In a robot's elbow, the servomotor's shaft is too short to reach the reducer. This part joins it to an extension shaft in line with it.

Measured from the motor's flange face:
- Motor shaft: 32 mm, ending at 58, with a parallel key 10 x 8 x 32 between 15 and 47.
- Extension shaft: 32 mm, starting at 58, with the same key between 63 and 95. It ends in a collar at 100.
- A tool can reach in from the side at 47, through a hole in the arm that is wide enough to reach 52 too.

The joint carries 56 Nm at worst, in both directions, at up to 4,800 rpm. It must stay centred on the extension shaft, yet let the motor be drawn off. It runs dry, inside the arm. 300 a year.

Both shafts are 32 mm and have the same key, so a plain sleeve with one bore and one broached keyway serves both. It runs from 6 to 100 mm: clear of the motor's face at one end, against the collar at the other. It covers 52 mm of the motor shaft and 42 of the extension.

The extension shaft is ground slightly oversize and pressed in, which centres the sleeve. The motor's shaft only slides in. The keys carry the torque: 56 Nm at 16 mm radius is 3.5 kN, on 22 x 3 mm of flank, or 53 MPa. C45 takes that without hardening.

Outside it is 50 mm, which leaves 5.7 mm over the keyway. An M8 x 10 set screw goes through there at 52 mm, where the tool still reaches, to keep the sleeve from creeping along the motor's shaft. At 47 mm it couldn't be trusted to: the motor's key ends at 47 mm too, so half of the screw's tip would hang over the key's round end. At 52 mm the screw passes the key by 1 mm and bears on the shaft itself, and any burr it raises lies in the keyway, so the motor can still be drawn off. The piece is turned and bored.

The part in build123d (millimetres):

```python
"""Elbow sleeve. z runs from the motor toward the extension shaft, and the motor's flange face lies on z = -115."""

import math
from typing import NamedTuple
from build123d import *

class Holes(NamedTuple):
    """Like holes. Each place lies on the face, z out of it. With a thread length, d is the thread's size."""
    places: list
    d: float
    depth: float
    thread: float = 0
    reamed: bool = False
    fine: float = 0

    @property
    def pitch(self):
        return self.fine or PITCH[self.d]

    @property
    def drill(self):
        return round(self.d - self.pitch + 0.01, 1) if self.thread else self.d


class Round(NamedTuple):
    """A turned shape along z: where it starts, its steps (diameter, up to z) outside and inside, and the chamfer on their edges."""
    start: float
    outer: list
    inner: list = []
    chamfer: float = 0.5

    @property
    def end(self):
        return self.outer[-1][1]


class Key(NamedTuple):
    """A DIN 6885 A parallel key, and how deep it sits in its shaft."""
    w: float
    h: float
    length: float
    sunk: float


class Motor(NamedTuple):
    """A housed servomotor, in its own axes: flange face on z = 0, shaft toward -z; stator, brake and cap are where those parts end."""
    square: float
    plate: float
    pilot: float
    circle: float
    screw: float
    shaft: float
    reach: float
    key: Key
    across: float
    stator: float
    brake: float
    cap: float
    plug: float
    plug_way: int = -1


def at(origin, way, x_dir=None):
    """A place whose z axis points along way."""
    return Location(Plane(origin, x_dir=x_dir, z_dir=way))


PITCH = {3: 0.5, 4: 0.7, 5: 0.8, 6: 1, 8: 1.25, 10: 1.5, 12: 1.75, 16: 2, 20: 2.5, 24: 3}
KEY_10 = Key(10, 8, 32, 5)
MAIN_MOTOR = Motor(190, 18, 180, 215, 12, 32, 58, KEY_10, 184, 235, 305, 350, 28)
MOTOR_3_Z = -115
ELBOW_GRUB_Z = -63  # 52 mm from the motor's flange face: past its key, so that the screw bears on the shaft
ELBOW_SLEEVE = Round(MOTOR_3_Z + 6, [(50, -15)], [(MAIN_MOTOR.shaft, -15)])
ELBOW_GRUB = Holes([at((25, 0, ELBOW_GRUB_Z), (1, 0, 0))], 8, 14, 12)
CUT = Mode.SUBTRACT


def flank(shape, inside=False):
    """The (r, z) corners along the outside or the bore of a turned shape, each standing edge chamfered but those of a screw's hole deep inside."""
    steps = (shape.inner or [(0, shape.end)]) if inside else shape.outer
    way, points, z = -1 if inside else 1, [], shape.start
    for k, (d, to) in enumerate(steps):
        rises = [way * (d - steps[j][0]) / 2 * (d > 12 or not inside) if 0 <= j < len(steps) else d for j in (k - 1, k + 1)]
        first, last = (max(min(shape.chamfer, rise), 0) if d else 0 for rise in rises)
        points += [(d / 2 - way * first, z), (d / 2, z + first), (d / 2, to - last), (d / 2 - way * last, to)]
        z = to
    return [p for k, p in enumerate(points) if k == 0 or math.dist(p, points[k - 1]) > 1e-6]


def polygon(points, place=Pos()):
    return Face(Wire.make_polygon(points)).moved(place)


def half_section(shape):
    bore = flank(shape, inside=True)
    return polygon([(r, 0, z) for r, z in flank(shape) + bore[::-1]])


def revolved(corners):
    """What a half section of (radius, height) sweeps about z."""
    return Solid.revolve(polygon([(r, 0, z) for r, z in corners]), 360, Axis.Z)


def drill(*groups):
    """Drills, and taps where the holes have a thread; blind holes end in the drill's point."""
    bores = []
    for holes in groups:
        r, point = holes.drill / 2, holes.drill / 2 / math.tan(math.radians(59))
        mouth = [(holes.d / 2, 0), (holes.d / 2, -holes.thread), (r, -holes.thread)] if holes.thread else [(r, 0)]
        bore = revolved([(0, 0), *mouth, (r, -holes.depth), (0, -holes.depth - point)])
        bores += [place * bore for place in holes.places]
    add(bores, mode=CUT)


def turned(shape, grooves=(), recesses=()):
    """Revolves a turned shape, and cuts its grooves outside and its recesses in the bore."""
    revolve(half_section(shape), Axis.Z)
    for cuts, edge in ((grooves, max(d for d, _ in shape.outer)), (recesses, 0)):
        for d, z0, z1 in cuts:
            revolve(polygon([(d / 2, 0, z0), (edge, 0, z0), (edge, 0, z1), (d / 2, 0, z1)]), Axis.Z, mode=CUT)


def keyway_reach(key, d):
    return d / 2 + key.h - key.sunk + 0.3


def keyway(key, d, z0, z1):
    with Locations((0, 0, z0)):
        Box(keyway_reach(key, d), key.w, z1 - z0, align=(Align.MIN, Align.CENTER, Align.MIN), mode=CUT)


shape = ELBOW_SLEEVE
key = KEY_10
holes = [ELBOW_GRUB]

with BuildPart() as hub:
    turned(shape)
    keyway(key, shape.inner[0][0], shape.start, shape.inner[0][1])
    drill(*holes)

result = hub.part
```
